An electromagnetic clutch hangs on a mower engine's crankshaft, and its coil housing must not turn with it. A fork on that housing points at the inner face of a 3 mm steel wall, 152 mm from the shaft's axis, and ends 26 mm short of it. The fork's slot is 15 mm wide, 20 mm thick and open towards the wall; its bottom is 49 mm from the wall. Design the part that stands on the wall and holds the fork. The fork must float, at least 1 mm to each side and 3 mm endwise, so that the shaft never loads the wall. The clutch can react with 110 N m. The part has to come out when a belt is changed. One per machine, 600 a year.

At about 116 mm from the shaft, 110 N m becomes 950 N across the pin. A 12 mm pin leaves 1.5 mm on each side of the 15 mm slot. It is 45 mm long overall, which keeps its tip 4 mm from the slot's bottom.

The first 22 mm stay hexagonal, 17 mm across flats. They end 4 mm before the fork, give a firm foot on the wall, and take a spanner. The plain pin bends over only 13.5 mm, so its stress is about 75 MPa, easy for C45.

An M8 thread, 15 mm deep, takes one bolt from outside the wall; undoing it frees the pin for a belt change. The drilled hole ends inside the hexagon, so the round part stays solid. It is turned from hexagon bar and zinc plated.

CAD program (build123d, mm):

```python
"""Stay pin."""

from functools import cache
from build123d import *

LEAD_IN = 0.8
PIN_HEAD = 17
STAY_PIN, STAY_THREAD = (12, 22, 45), 15  # its diameter, the length of its hexagon, its whole length
UP = (Align.CENTER, Align.CENTER, Align.MIN)
CUT = Mode.SUBTRACT


@cache
def make_stay_pin():
    d, hexagon, length = STAY_PIN
    with BuildPart() as pin:
        with BuildSketch():
            RegularPolygon(PIN_HEAD / 2, 6, major_radius=False)
        extrude(amount=hexagon)
        Cylinder(d / 2, length, align=UP)
        chamfer(pin.edges().sort_by(Axis.Z)[-1], LEAD_IN)
        Cylinder(4, STAY_THREAD, align=UP, mode=CUT)
        Cylinder(3.4, STAY_THREAD + 4, align=UP, mode=CUT)
    return pin.part


result = make_stay_pin()
```
